The dry part of an underwater vehicle's nose, for 305 m depth (3.07 MPa). Measure x forward from its aft joint plane.
- Aft: an end cap with a 159.8 mm collar seats at x = 4 with six M3 screws on radius 85.5, the first 30° from the top. A 4 mm dowel at the top, on the same radius, sets the roll. A clamp band grips a lip 182 mm across, with a 20° flank from x = 15 and a 171 mm neck to x = 26.5.
- The skin starts at 190.5 mm diameter and runs smoothly to 161 mm at x = 139, where a flooded nose cap begins. The cap slips over a ring 142 mm across and 13 mm long, with four radial M4 screws.
- Three sensors on M12 stems, 12 mm long, face forward inside the cap. A fourth sits low on the starboard side.
- A recovery eye, M8 x 12, on top near x = 44 is pulled forward with 1,800 N.
- A tray of boards, 118 mm wide with its underside 41 mm below the axis, slides in from aft to x = 113.
- A vacuum plug, M10 x 1 with a 16 mm bonded seal, goes in the port side. A zinc anode, 38 mm across the hull and 12 mm along it, sits underneath on bare metal with two M3 screws 22 mm apart.
- 40 a year.

The cap ahead floods, so the full pressure falls on a flat wall. I bore the shell from a 6061-T6 billet and leave that wall in, which saves a joint and a seal. It is 12 mm thick over a radius of 73 mm. The stress lies between 0.75 x 3.07 x (73/12)² = 85 MPa with a clamped rim and about 140 MPa with a free one. The port holes raise it locally, so it needs a pressure test.

Behind the wall, three stepped recesses follow the curved skin and take out weight. They leave the skin 4 mm thick at x = 76. The middle recess ends and the foremost begins at x = 82, which leaves 4.3 mm between the middle one's corner and the side sensor's spot face. If they met at x = 86, only 1.5 mm would be left there, which is too thin to hold out the sea. A rib from x = 33 to 54 keeps a 146 mm bore, enough for the tray's lower corners at 72 mm radius. It gives the eye's M8 thread 14 mm of depth without breaking through.

The side sensor gets a spot-faced seat, because a face seal can't sit on a curve. A vacuum port and an anode seat also use the rib.

The part in OpenSCAD (millimetres):

```openscad
// Nose shell.

$fn = 96;
HULL_FN = 360;
eps = 0.01;

PITCH = [[3, 0.5], [4, 0.7], [5, 0.8], [6, 1], [8, 1.25], [10, 1], [12, 1.5]];  // M10 and M12 are fine port threads
DRILL_POINT = 140;
CROSS = [0, 90, 180, 270];

LENGTH = 2390;
HULL_R = 190.5 / 2;
NOSE_X = 2156;  // middle of the foremost band, and origin of the module ahead of it
BORE_R = 80;  // sealing land for the end cap's collar
FLAT_R = 92.5;  // milled seats of the hull fittings
PORT_THREAD = 12;  // M12 x 1.5 ports for connectors and sensors
PLUG_THREAD = 10;
PLUG_SEAT_D = 18;
CAP_FLANGE_U = 4;
// the lip that the band draws on
LIP_R = 91;
LIP_U = 15;
NECK_R = 85.5;
FLANK = 20;
BAND_W = 52;
BAND_END_PLAY = 0.5;
CAP_SCREW_R = 85.5;
CAP_SCREW_ROLLS = [30:60:330];
ROLL_SOCKET_D = 4.8;
ROLL_LEAD_IN = 6.5;

function flank(r) = [LIP_U + (LIP_R - r) * tan(FLANK), r];

// Profiles are lists of [distance along the hull's axis, radius].
NECK_U = BAND_W / 2 + BAND_END_PLAY;
HULL_MOUTH = [[CAP_FLANGE_U + 3, BORE_R], [CAP_FLANGE_U, BORE_R + 1]];
HULL_LIP = [[CAP_FLANGE_U, LIP_R - 0.5], [CAP_FLANGE_U + 0.5, LIP_R], flank(LIP_R)];
HULL_NECK = [flank(NECK_R), [NECK_U, NECK_R]];
HULL_EDGE = [[NECK_U, HULL_R - 0.5], [NECK_U + 0.5, HULL_R]];
HULL_END = concat(HULL_MOUTH, HULL_LIP, HULL_NECK, HULL_EDGE);  // from the bore round to the skin

ANODE_W = 12;
ANODE_SCREW_Y = 11;
ANODE_SEAT_W = ANODE_W + 1;
NOSE_ANODE = 42;  // under the hull

NOSE_L = LENGTH - NOSE_X;
TIP_R = 68;
NOSE_SEAM = 139;
OGIVE_X = NECK_U + 0.5;
OGIVE_R = (pow(NOSE_L - TIP_R - OGIVE_X, 2) + pow(HULL_R, 2) - pow(TIP_R, 2)) / (2 * (HULL_R - TIP_R));
OGIVE_STEPS = 40;

function ogive(x) = [x, HULL_R - OGIVE_R + sqrt(pow(OGIVE_R, 2) - pow(x - OGIVE_X, 2))];

NOSE_WALL = 12;
NOSE_RING_R = 71;
NOSE_RING_L = 13;
NOSE_WELL_R = 62;
NOSE_RIB = [33, 54];  // takes the recovery eye
NOSE_RIB_R = 73;
NOSE_BAYS = [[NOSE_RIB[1], 76, 88.5], [76, 82, 84.5], [82, 122, 77]];  // from, to and radius; the middle one stops short of the probe's spot face
NOSE_BORE = [[NOSE_RIB[0], BORE_R], [NOSE_RIB[0], NOSE_RIB_R + 1], [NOSE_RIB[0] + 1, NOSE_RIB_R]];
NOSE_RING = [[NOSE_SEAM, NOSE_RING_R], [NOSE_SEAM + NOSE_RING_L - 1, NOSE_RING_R], [NOSE_SEAM + NOSE_RING_L, NOSE_RING_R - 1]];
NOSE_WELL = [[NOSE_SEAM + NOSE_RING_L, NOSE_WELL_R], [NOSE_SEAM, NOSE_WELL_R]];
EYE_THREAD = 8;
EYE_SHANK = 12;
EYE_FOOT_R = 12.5;
PROBE_ROLL = 120;
BOW_PORTS = [[-12, 20], [36, 16], [0, -34]];  // modem, depth, beacon
DOME_SCREW_X = NOSE_SEAM + 7;

function reversed(list) = [for (i = [len(list) - 1:-1:0]) list[i]];

hollows = concat(
    [[NOSE_RIB[1], NOSE_RIB_R]],
    [for (bay = NOSE_BAYS, i = [0, 1]) [bay[i], bay[2]]],
    [[NOSE_BAYS[2][1], NOSE_RIB_R]]
);
inside = concat(
    NOSE_BORE,
    hollows,
    [[NOSE_SEAM - NOSE_WALL, NOSE_RIB_R], [NOSE_SEAM - NOSE_WALL, 0], [NOSE_SEAM, 0]]
);
skin = [for (i = [1:OGIVE_STEPS]) ogive(OGIVE_X + (NOSE_SEAM - OGIVE_X) * i / OGIVE_STEPS)];

// Places a hole that starts at radius r and points at the axis; roll 90 takes the top to starboard.
module radial(x, r, roll) {
    rotate([roll, 0, 0])
        translate([x, 0, r])
            children();
}

// A hole from its mouth at the origin down along -z.
// seat: counterbore or spot face over the mouth: diameter, height
// sink: diameter of a 90 degree countersink
module drill(d, depth, kind = "drill", blind = false, seat = [0, 0], sink = 0) {
    r = d / 2;
    mouth_r = max(r, seat[0] / 2, sink / 2);
    top = max(eps, seat[1]);

    // the drill that goes before the tap
    pilot_r = kind == "tap" ? (d - lookup(d, PITCH)) / 2 : r;
    pilot_depth = kind == "tap" ? depth + 1.6 * lookup(d, PITCH) : depth;
    end = blind ? depth : depth + eps;

    rotate_extrude()
        polygon([
            [0, top],
            [mouth_r, top],
            if (mouth_r > r) [mouth_r, 0],
            [r, sink > 0 ? r - sink / 2 : 0],
            [r, -end],
            if (blind && pilot_r < r) [pilot_r, -depth],
            if (blind && pilot_r < r) [pilot_r, -pilot_depth],
            [0, blind ? -pilot_depth - pilot_r / tan(DRILL_POINT / 2) : -end]
        ]);
}

// Cap screws and roll pin in the hull's end face; the pin is free in an aft end.
module end_holes() {
    for (roll = CAP_SCREW_ROLLS)
        radial(CAP_FLANGE_U, CAP_SCREW_R, roll)
            rotate([0, -90, 0])
                drill(3, 7.5, "tap", blind = true);
    radial(CAP_FLANGE_U, CAP_SCREW_R, 0)
        rotate([0, -90, 0])
            drill(ROLL_SOCKET_D, 7, blind = true, sink = ROLL_LEAD_IN);
}

module vacuum_port(x, roll, bore_r = BORE_R) {
    radial(x, FLAT_R, roll)
        drill(PLUG_THREAD, FLAT_R - bore_r + 0.5, "tap", seat = [PLUG_SEAT_D, 3]);
}

module anode_taps(x, r = FLAT_R, roll = 180) {
    radial(x, r, roll)
        for (y = [-ANODE_SCREW_Y, ANODE_SCREW_Y])
            translate([0, y, 0])
                drill(3, 9, "tap", blind = true);
}

// A seat milled across the hull.
module hull_flat(middle, length, roll = 180, r = FLAT_R) {
    radial(middle, r, roll)
        translate([-length / 2, -HULL_R / 2, 0])
            cube([length, HULL_R, 10]);
}

module nose_holes() {
    // recovery eye
    radial(44, 93.2, 0)
        drill(EYE_THREAD, EYE_SHANK + 2, "tap", blind = true, seat = [2 * EYE_FOOT_R + 1, 2.5]);

    // probe
    radial(100, 86, PROBE_ROLL)
        drill(PORT_THREAD, 11, "tap", seat = [28, 6]);

    vacuum_port(43, 270, NOSE_RIB_R);

    for (port = BOW_PORTS)
        translate([NOSE_SEAM, port[0], port[1]])
            rotate([0, 90, 0])
                drill(PORT_THREAD, NOSE_WALL, "tap");

    // dome screws
    for (roll = CROSS)
        radial(DOME_SCREW_X, NOSE_RING_R, roll)
            drill(4, NOSE_RING_R - NOSE_WELL_R + 0.5, "tap");

    anode_taps(NOSE_ANODE);
}

module nose_body() {
    outline = concat(HULL_END, skin, NOSE_RING, NOSE_WELL, reversed(inside));
    rotate([0, 90, 0])
        rotate_extrude($fn = HULL_FN)
            polygon([for (p = outline) [p[1], p[0]]]);
}

difference() {
    nose_body();
    hull_flat(NOSE_ANODE, ANODE_SEAT_W);
    nose_holes();
    end_holes();
}
```
